The power electronics of a 48 V cart need a common mounting base that can be wired on the bench and lifted in as a unit. 60 a year, dry indoor use.

It stands on four M5 spacers, 196 x 486 mm apart, above other equipment; the bay has room for 240 x 540. Units weigh 5.4 kg together and are fixed from above with M4 screws. Nobody can reach underneath. Screw positions from the centre, x across the short way:

- Three servo drives: x ±78 at y -222, -172, -122
- Converter and braking chopper: x ±78 at y -62 and 0
- Precharge relay: x -18 and 88 at y 58
- Bus block: x ±98 at y 120
- Three contactors: x -65, -10, 45, each at y 165 and 245

The drives and the chopper give off heat through their bases.

Screws from above with no access below mean threads in the plate itself. At 6 mm thick an M4 thread has eight pitches, so all twenty unit screws hold without nuts or inserts.

Aluminium 5052-H32 spreads the heat of the drives and the chopper over the whole area, and keeps the loaded unit light enough to lift in by hand: the bare plate weighs 0.22 x 0.51 x 0.006 x 2680 = 1.8 kg.

The plate measures 220 x 510, which leaves 12 mm from the spacers' holes to each edge and fits the bay with 10 mm or more to spare all round. Those four holes are 5.5 mm, for M5 screws. Outline and holes are laser cut in one pass and then tapped. The corners have a 6 mm radius for handling.

CAD program (OpenSCAD, mm):

```openscad
// Electrical plate.

$fn = 96;

CLEAR_5 = 5.5;
PANEL_L = 510;
PANEL_W = 220;
PANEL_T = 6;
PANEL_R = 6;
PANEL_BOLTS = [196, 486];
UNIT_EAR = 8;
UNIT_HOLE_D = 4;
SERVO_SIZE = [140, 44, 100];
SERVO_YS = [-222, -172, -122];
CONVERTER_SIZE = [140, 60, 40];
CONVERTER_Y = -62;
CHOPPER_SIZE = [140, 44, 50];
CHOPPER_Y = 0;
PRECHARGE_SIZE = [90, 40, 35];
PRECHARGE_AT = [35, 58];
BUS_SIZE = [180, 44, 30];
BUS_Y = 120;
CONTACTOR_SIZE = [64, 52, 60];
CONTACTOR_Y = 205;
CONTACTOR_XS = [-65, -10, 45];  // charge, first and second of the drives

eps = 0.01;

// The four corners of a rectangle about the origin.
function grid(length, width) =
    [for (j = [-1, 1], i = [-1, 1]) [i * length / 2, j * width / 2]];

// The two screw holes of a cased unit, as offsets from its middle.
function ears(size) = [for (i = [-1, 1]) i * (size[0] / 2 + UNIT_EAR)];

UNITS = [
    for (y = SERVO_YS) [SERVO_SIZE, [0, y]],
    [CONVERTER_SIZE, [0, CONVERTER_Y]],
    [CHOPPER_SIZE, [0, CHOPPER_Y]],
    [PRECHARGE_SIZE, PRECHARGE_AT],
    [BUS_SIZE, [0, BUS_Y]]
];

UNIT_HOLES = [
    for (unit = UNITS, dx = ears(unit[0])) unit[1] + [dx, 0],
    for (x = CONTACTOR_XS, dy = ears(CONTACTOR_SIZE)) [x, CONTACTOR_Y + dy]
];

// Holes through the plate.
module holes(spots, d) {
    for (p = spots)
        translate([p[0], p[1], -eps])
            cylinder(d = d, h = PANEL_T + 2 * eps);
}

module plate() {
    difference() {
        linear_extrude(PANEL_T)
            offset(r = PANEL_R)
                square([PANEL_W - 2 * PANEL_R, PANEL_L - 2 * PANEL_R], center = true);
        holes(grid(PANEL_BOLTS[0], PANEL_BOLTS[1]), CLEAR_5);
        holes(UNIT_HOLES, UNIT_HOLE_D);
    }
}

plate();
```
